- Holds up one end of a cross bar that tensions a robot's track, and locks it at the chosen height.
- It lies flat on the outside of an upright side plate. Heights are from the axle line, all on one vertical line.
- The bar's end is flush with the plate's outer face, at 81 mm, and takes an M4 countersunk screw.
- The bar must move 30 mm up and 3 mm down from there.
- The plate has M4 threads at 15 and 52 mm, and a second pair 13 mm higher.
- Above the plate, the moving track's edge runs 2.8 mm inboard of the plate's outer face.
- Load: about 200 N downward at the bar. Adjusted with a hex key, in dust.
- Four a year.

A flat strip with slots does both jobs: it slides for adjustment and clamps by friction. Two M4 screws at a modest 2 kN each, with a friction of 0.15, hold 600 N against the 200 N asked.

Slots for the whole 33 mm of travel would be 37.5 mm long. The screws are only 37 mm apart, so the two slots would run into each other. I therefore cut each for 17 mm up and 3 mm down, which leaves 12.5 mm of metal between them. For the last 13 mm the screws move to the plate's upper pair of threads.

It is laser-cut from 3.04 mm 6061, 24 mm wide and 102 mm long with round ends, then powder coated, but for its back and a 10 mm wide band round each slot. The plate stays bare under the tab too. At 2 kN the short screws stretch only about 0.006 mm, so a coat that creeps by as much would let them go slack. The bar's screw is countersunk. The tab stays flat, so nothing reaches inward toward the track.

The model, in build123d:

```python
"""Guide tab."""

import math
from build123d import *

SHEET = 3.04
CLEAR = {2.5: 2.9, 3: 3.4, 4: 4.5, 5: 5.5}  # ISO 273 medium
RAIL_UP, RAIL_DOWN = 30, 3  # the bar's travel, up and down from where it is drawn
TAB_WIDE, TAB_EYE, TAB_FOOT = 24, 81, -9
TAB_SCREWS = [(0, 52), (0, 15)]
TAB_STEP = 13
TOP = (Align.CENTER, Align.CENTER, Align.MAX)
CUT = Mode.SUBTRACT


def polar(r, degrees, about=(0, 0)):
    return about[0] + r * math.cos(math.radians(degrees)), about[1] + r * math.sin(math.radians(degrees))


def outline(points):
    """A face through points; a point in a list of its own is the middle of an arc."""
    edges, ring = [], [*points, points[0]]
    for k, point in enumerate(points):
        if isinstance(point, list):
            edges.append(Edge.make_three_point_arc(ring[k - 1], point[0], ring[k + 1]))
        elif not isinstance(ring[k + 1], list) and math.dist(point, ring[k + 1]) > 1e-6:
            edges.append(Edge.make_line(point, ring[k + 1]))
    return Face(Wire(edges))


def tangents(circles):
    """For circles (x, y, r), listed anticlockwise: the angles at which a taut band meets and leaves each."""
    leave = [math.degrees(math.atan2(b[1] - a[1], b[0] - a[0]) - math.acos((a[2] - b[2]) / math.dist(a[:2], b[:2])))
             for a, b in zip(circles, [*circles[1:], circles[0]])]
    return [(meet, meet + (off - meet) % 360) for meet, off in zip([leave[-1], *leave[:-1]], leave)]


def hull(*circles):
    """The face inside a band round the circles."""
    points = []
    for (x, y, r), (meet, off) in zip(circles, tangents(circles)):
        points += [polar(r, meet, (x, y)), [polar(r, (meet + off) / 2, (x, y))], polar(r, off, (x, y))]
    return outline(points)


def sunk(places, screw, depth=None):
    """Countersinks for ISO 10642 heads."""
    with Locations(*places):
        Cylinder(CLEAR[screw] / 2, depth or 50, align=TOP, mode=CUT)
        Cone(screw / 2, 1.12 * screw, 0.62 * screw, align=TOP, mode=CUT)


def up(face, z0, z1, mode=Mode.ADD):
    """Extrudes a face of the XY plane from z0 to z1."""
    extrude(Pos(0, 0, z0) * face, z1 - z0, dir=(0, 0, 1), mode=mode)


def slotted(points, d, back, on, t):
    """Slots through a plate: each runs from a point moved by `back` to the point moved by `on`."""
    for x, y in points:
        up(hull((x + back[0], y + back[1], d / 2), (x + on[0], y + on[1], d / 2)), 0, t, CUT)


foot = TAB_FOOT
bolts = TAB_SCREWS
rise = RAIL_UP - TAB_STEP

with BuildPart() as p:
    up(hull((0, foot + TAB_WIDE / 2, TAB_WIDE / 2), (0, TAB_EYE, TAB_WIDE / 2)), 0, SHEET)
    sunk([Pos(0, TAB_EYE, SHEET)], 4)
    slotted(bolts, CLEAR[4], (0, -rise), (0, RAIL_DOWN), SHEET)

result = p.part
```
